The steering pivots of a small cart turn in bronze bushes at the ends of a steel cross beam. The beam's wall is only 2 mm thick, too thin to hold a bush. Please design the piece that holds the upper one.

Measure from the pivot's axis and the beam's top face. The beam is a mild steel box section, 30 mm wide and 20 mm high, which ends 33 mm outboard of the axis and has a 23 mm hole on it. The bush is 22 mm outside and 16 mm long, with a 28 mm flange, 3 mm thick, that must rest on your part. A second bush sits below the beam, and both must line up.

With a wheel on a kerb, the pivot pushes sideways on this bush with about 970 N. Outdoor use. Two are needed a year, one for each side.

A 6 mm plate welded to the beam gives the bush a real seat. It is laser-cut from S235, which welds readily to the mild steel beam. Rust protection comes afterwards, when the whole beam is zinc plated.

The plate is 38 mm wide, 4 mm more than the beam on each side, so there is a ledge for fillet welds along both edges. It runs from 26 mm inboard of the axis to 33 mm outboard, flush with the beam's end. The corners are rounded to 6 mm.

Welding pulls plates out of line. The 22 mm seat is therefore finished last, drilled and reamed in one pass with the lower one. A 0.5 mm chamfer on top guides the bush in, and the flange lies wholly on the plate.

At 970 N the seat bears 970 / (22 x 5.5) = 8 MPa.

The model, in FreeCAD:

```python
"""Top lug."""

import FreeCAD as App
import Part
from FreeCAD import Vector

LEAD_IN = 0.5
LUG_T = 6
LUG_W = 38
LUG_R = 6
TOP_LUG = (-26, 33)
BUSH_D = 22
ends = TOP_LUG
outer_r = LUG_R


def upright_edges(shape, y):
    """The vertical edges at the given y."""
    return [
        e for e in shape.Edges
        if abs(e.CenterOfMass.z - LUG_T / 2) < 1e-3 and abs(e.CenterOfMass.y - y) < 1e-3
    ]


part = Part.makeBox(LUG_W, ends[1] - ends[0], LUG_T, Vector(-LUG_W / 2, ends[0], 0))
part = part.makeFillet(LUG_R, upright_edges(part, ends[0]))
part = part.makeFillet(outer_r, upright_edges(part, ends[1]))

part = part.cut(Part.makeCylinder(BUSH_D / 2, LUG_T))
part = part.cut(
    Part.makeCone(BUSH_D / 2, BUSH_D / 2 + LEAD_IN, LEAD_IN, Vector(0, 0, LUG_T - LEAD_IN))
)

result = part
Part.show(result)
```
